A robot's forearm has a connector panel above its motors. Two legs and a post carry it; this is the left leg. Datum: elbow axis, x forward, y left, z = 0 on the frame's top, in mm.

- Frame: M4 threads at (-20, 34.5) and (-10.5, 38.5).
- Panel: underside at z = 136.7. One M3 screw holds it at (31, 34); two more, at (20, 34) and (42, 34), come through the cover and panel. All enter from above, and nobody can reach underneath.
- An earth lead with an M4 lug ends on the leg.
- Elbow motor: 40 square about the datum. A second motor, with its plug, fills x = 15 to 65 up to z = 82.
- Behind x = 0, the frame's rim leaves a radius of 44.5 about the datum.
- Pushing in plugs loads the leg with up to 50 N.
- One per robot, 1,500 a year.

The panel sits far above the frame, and the motors leave only a narrow strip beside them. A leg of 2 mm galvanised sheet, laser cut and bent twice, fits that strip. The zinc also gives the earth lug a conducting surface.

The upright web stands at y = 24, 4 mm from the elbow motor. Foot and top flange both bend outward, away from the motors, which makes a C. The web's front edge stays at or behind x = 5 until it is above the second motor, 10 mm clear of its plug. Only then does it reach forward to the three panel screws.

Under 50 N, the offsets to the screws load the web to roughly 80 MPa at its 13 mm neck near the top, which this steel carries.

The top flange has three 4.2 mm holes for pressed-in M3 nuts, since no spanner gets underneath. A 5.4 mm hole in the web takes an M4 nut for the earth lug. The foot's outline follows the frame's round rim.

The part in FreeCAD (millimetres):

```python
"""Left panel leg."""

import FreeCAD as App
import Part
from FreeCAD import Vector

CLEAR = {3: 3.4, 4: 4.5, 5: 5.5, 6: 6.6, 8: 9}  # ISO 273 medium
CLINCH_HOLE = {3: 4.2, 4: 5.4}  # for self-clinching nuts
TOP_Z = 394.2  # the cover's top
SEAM_Z = 253
LEG_SCREWS = [(x, s * y) for s in (-1, 1) for x, y in ((-20, 34.5), (-10.5, 38.5))]
COVER_WALL = 2.5
PANEL_T = 2
PANEL_TOP = TOP_Z - COVER_WALL  # the panel lies under the cover's window
PANEL_Z = PANEL_TOP - PANEL_T
TOP_SCREW_Y = 34
TOP_SCREWS = [(x, s * TOP_SCREW_Y) for x in (20, 42) for s in (-1, 1)]
LEG_TOP_SCREWS = [(31, s * TOP_SCREW_Y) for s in (-1, 1)]
LEG_T, LEG_Y, LEG_TOP, LEG_EARTH_X, LEG_EARTH_Z = 2, 24, PANEL_Z, -6, 290
LEG_FOOT, LEG_FLANGE = [(-24.5, 30), (-24.5, 36), (-21, 38.5), (-12, 42.5), (-6, 42.5), (-6, 30)], [(2, 30), (15, 39), (47, 39), (47, 30)]  # x, y, from rear to front
LEG_REAR, LEG_FRONT = [(LEG_FOOT[0][0], 300), (-12, 370), (LEG_FLANGE[0][0], 383)], [(LEG_FOOT[-1][0], 265), (5, 280), (5, 368), (14, 377), (LEG_FLANGE[-1][0], 377)]  # x, z of the web's edges


def prism(points, direction):
    return Part.Face(Part.makePolygon(points + points[:1])).extrude(direction)


def rounded_block(inset):
    length = 120
    block = Part.makeBox(length, 40, LEG_TOP - SEAM_Z - 2 * inset, Vector(-length / 2, LEG_Y + inset, SEAM_Z + inset))
    bends = [e for e in block.Edges if abs(e.Length - length) < 1e-6 and abs(e.CenterOfMass.y - LEG_Y - inset) < 1e-6]
    return block.makeFillet(2 * LEG_T - inset, bends)


LEG_NUTS, LEG_FOOT_SCREWS = ([(x, y) for x, y in places if y > 0] for places in (TOP_SCREWS + LEG_TOP_SCREWS, LEG_SCREWS))


def make_left_panel_leg():
    """A C of sheet from the frame to the underside of the user panel.

    x and y are the brief's; the frame's top, z = 0 in the brief, is at z = SEAM_Z (253) here.
    """
    bent = LEG_FOOT[0][1]
    channel = rounded_block(0).cut(rounded_block(LEG_T))
    web = [(LEG_FOOT[0][0], SEAM_Z), (LEG_FOOT[-1][0], SEAM_Z), *LEG_FRONT, (LEG_FLANGE[-1][0], LEG_TOP), (LEG_FLANGE[0][0], LEG_TOP), *LEG_REAR[::-1]]
    leg = prism([Vector(x, LEG_Y, z) for x, z in web], Vector(0, bent - LEG_Y, 0)).common(channel)
    for outline, z in ((LEG_FOOT, SEAM_Z), (LEG_FLANGE, LEG_TOP - LEG_T)):
        leg = leg.fuse(prism([Vector(x, y, z) for x, y in outline], Vector(0, 0, LEG_T)))
    leg = leg.removeSplitter()
    holes = [Part.makeCylinder(CLEAR[4] / 2, LEG_T, Vector(x, y, SEAM_Z)) for x, y in LEG_FOOT_SCREWS]
    holes += [Part.makeCylinder(CLINCH_HOLE[3] / 2, LEG_T, Vector(x, y, LEG_TOP - LEG_T)) for x, y in LEG_NUTS]
    holes.append(Part.makeCylinder(CLINCH_HOLE[4] / 2, LEG_T, Vector(LEG_EARTH_X, LEG_Y, LEG_EARTH_Z), Vector(0, 1, 0)))
    return leg.cut(holes)


result = make_left_panel_leg()
Part.show(result)
```
